- Holds the fixed zero notch of a robot's turning column. A feeler on the column presses into it when the axis is being set.
- Datum: a level seat on the fixed base; distances are radii from the turning axis, mm.
- Seat: M4 threads at radii 168 and 177, on one radial line.
- Feeler: comes inward along that line, 62 above the seat. Its point is 1 across, and it needs a 90° notch, 4 wide, in a face at radius 152.5.
- The notch's sideways place sets the zero, so the part must be stiff in that direction.
- The column turns round it: its rim begins at radius 154.5, 52 above the seat, and a step hangs 67 above the seat. Under the rim, a stop block swings over the screws, 17 above the seat. A fixed drum stands between radii 156 and 160, from 12 to 49 above the seat; it comes off sideways, over the screws. Cables pass inside radius 145.
- Load: the push of a hand gauge.
- Damp workshop air.
- One per robot, 400 a year.

The notch has to stand inside a turning rim, while the screws sit outside it. A bent angle does that in one piece: laser-cut from 4 mm S235, bent once, and zinc-plated against damp.

The upright's outer face lies at radius 152.5. At its corners it still clears the rim by 1.8 mm and the drum by 3.3 mm. It ends 65.5 mm above the seat, 1.5 mm under the step.

The strip is 16 mm wide and 4 mm thick, with its width across the feeler. That makes the upright sixteen times stiffer sideways, where the zero is read, than along the feeler's push.

The notch is sunk after bending, so the bend's tolerance doesn't shift it. It is 2 mm deep and leaves 2 mm of metal behind. The foot runs out to radius 183 and has two 4.5 mm holes. With M4 cap heads it stands 8 mm high, 9 mm under the stop block and 4 mm under the drum's edge as that comes off.

Two 3 mm dowels place the post sideways, as those two holes alone would not. Each gives an M4 screw 0.25 mm of play either way, and they are 9 mm apart, so the notch could stray 1.1 mm, which is 0.4° of the column's zero. One dowel stands at radius 161 on the screws' line, the other 172.5 mm out and 4.5 mm beside that line, anticlockwise as seen from above. The foot's holes for them are reamed to 3.05 mm, so that it still slips over both once it is plated. This play lets the notch stray 0.06 mm, or 0.02°. The holes are reamed after bending, as the first lies only 3 mm from the bend, which would pull it out of round. The notch is then sunk from these holes.

The base's designer is asked for two reamed 3 mm holes in the seat, at the same places and 7 mm deep. Dowels 10 mm long are pressed into them and stand 3 mm high, within the foot's thickness. The step leaves only 1.5 mm to lift the post, so it goes on before the column.

CAD program (build123d, mm):

```python
"""Notch post."""

import math
from typing import NamedTuple
from build123d import *

X, Y, Z, ORIGIN = Vector(1, 0, 0), Vector(0, 1, 0), Vector(0, 0, 1), Vector(0, 0, 0)


class Holes(NamedTuple):
    """Like holes. out points out of the metal; kind is drill, tap, tap through, ream, sink (flat floor), bore, groove (in a bore) or notch (a 90 degree cone)."""
    mouths: list
    out: Vector
    d: float
    depth: float
    kind: str = "drill"
    lead: float = 0  # lead-in chamfer
    cored: float = 0  # diameter that is open before machining


class Recess(NamedTuple):
    """A milled face, pocket or window: all that stands on the outline, from the floor up to the height, is cut away."""
    floor: Plane
    outline: Sketch
    height: float


class Bent(NamedTuple):
    """Bent sheet: the corners of its middle line in x and z, its edges in y, and its thickness, which is also the inner radius."""
    corners: list
    y0: float
    y1: float
    t: float


def facing(at, out, across=None):
    """The plane through a point that looks along out."""
    return Plane(origin=at, x_dir=across or (Y if abs(out.X) > 0.999 else X - out * out.X), z_dir=out)


def polar(radius, angle, z=0.0):
    return Vector(radius * math.cos(math.radians(angle)), radius * math.sin(math.radians(angle)), z)


def spots(plane, *points):
    return [plane.from_local_coords(p) for p in points]


def clearance(tapped, grip, sunk=0.0):
    """The holes of the piece that is screwed onto tapped holes, and their counterbores if the heads are sunk."""
    holes = [Holes([Vector(p) + tapped.out * grip for p in tapped.mouths], tapped.out, CLEARANCE[tapped.d], grip)]
    if sunk:
        holes = [Holes([Vector(p) + tapped.out * (grip + sunk) for p in tapped.mouths], tapped.out, COUNTERBORE[tapped.d], sunk, "sink"), *holes]
    return holes


PITCH = {3: 0.5, 4: 0.7, 5: 0.8, 6: 1.0, 8: 1.25, 10: 1.5, 12: 1.75, 16: 2.0}
TAP_DRILL = {3: 2.5, 4: 3.3, 5: 4.2, 6: 5.0, 8: 6.8, 10: 8.5, 12: 10.2}
CLEARANCE = {3: 3.4, 4: 4.5, 5: 5.5, 6: 6.6, 8: 9, 10: 11, 16: 17.5}
COUNTERBORE = {3: 6.5, 4: 8, 5: 10, 6: 11, 8: 15}
ZERO_NOTCH = 4


def zero_notch(track):
    return Holes([track.origin], track.z_dir, ZERO_NOTCH, ZERO_NOTCH / 2, "notch")


A1_GAUGE_ANGLE, A1_GAUGE_Z, A1_TRACK_R = 150, 232, 152.5
POST_SEAT, POST_THICK = facing(Z * 170, Z, polar(1, A1_GAUGE_ANGLE)), 4  # heights here count from the robot's foot, where the seat lies at 170; the solid is built with the seat at z = 0 and the turning axis at x = 0
POST_TRACK = facing((A1_TRACK_R, 0, A1_GAUGE_Z - POST_SEAT.origin.Z), X)
NOTCH_POST = Bent([(A1_TRACK_R - POST_THICK / 2, POST_TRACK.origin.Z + 3.5), (A1_TRACK_R - POST_THICK / 2, POST_THICK / 2), (183, POST_THICK / 2)], -8, 8, POST_THICK)


def post_taps(seat):
    return Holes(spots(seat, (168, 0), (177, 0)), Z, 4, 9, "tap")


POST_PINS = Holes(spots(Plane.XY.offset(POST_THICK), (161, 0), (172.5, 4.5)), Z, 3.05, POST_THICK + 1, "ream")  # slip over 3 mm dowels in the seat; reamed after bending, before plating
NOTCH_POST_CUTS = [*clearance(post_taps(Plane.XY), POST_THICK), POST_PINS]


def revolved(profile, at=ORIGIN, axis=Z):
    """A solid of revolution from points (radius, height)."""
    plane = facing(at, axis)
    return Solid.revolve(Face(Wire.make_polygon([plane.from_local_coords((r, 0, h)) for r, h in profile])), 360, Axis(at, axis))


def hole_profile(holes):
    """A hole's half section; blind threads and reamed holes are drilled deeper than they are finished."""
    r, lead = holes.d / 2, holes.lead
    over = 0 if holes.kind in ("sink", "bore", "groove") else 0.4
    if holes.kind == "notch":
        return [(0, over), (r + over, over), (0, -r)]
    profile = [(0, over), *([(r + lead + over, over), (r, -lead)] if lead else [(r, over)]), (r, -holes.depth)]
    if holes.kind in ("tap", "ream"):
        core, more = (TAP_DRILL[holes.d] / 2, 2 * PITCH[holes.d]) if holes.kind == "tap" else (r - 0.1, 1)
        profile += [(core, -holes.depth), (core, -holes.depth - more)]
    return profile + [(0, profile[-1][1])]


def machine(cuts):
    """Cuts holes and recesses out of the part that is being built."""
    for cut in cuts:
        if isinstance(cut, Recess):
            add([Solid.extrude(cut.floor * face, cut.floor.z_dir * cut.height) for face in cut.outline.faces()], mode=Mode.SUBTRACT, clean=False)
        else:
            add([revolved(hole_profile(cut), mouth, cut.out) for mouth in cut.mouths], mode=Mode.SUBTRACT, clean=False)


sheet = NOTCH_POST
cuts = [*NOTCH_POST_CUTS, zero_notch(POST_TRACK)]
plane = Plane.XY

side = Plane(origin=plane.from_local_coords((0, sheet.y1, 0)), x_dir=plane.x_dir, z_dir=-plane.y_dir)
line = [Vector(p) for p in sheet.corners]
normals = [Z.cross(b - a).normalized() * sheet.t / 2 for a, b in zip(line, line[1:])]
shifts = [normals[0], *[a + b for a, b in zip(normals, normals[1:])], normals[-1]]
with BuildPart() as part:
    with BuildSketch(side) as profile:
        Polygon(*[p - s for p, s in zip(line, shifts)], *[p + s for p, s in zip(line, shifts)][::-1], align=None)
        for corner, shift, before, after in zip(line[1:], shifts[1:], normals, normals[1:]):
            inward = shift * math.copysign(1, before.cross(after).Z)
            fillet(profile.vertices().sort_by_distance(corner + inward)[0], sheet.t)
            fillet(profile.vertices().sort_by_distance(corner - inward)[0], 2 * sheet.t)
    extrude(amount=sheet.y1 - sheet.y0)
    machine(cuts)

result = part.part
```
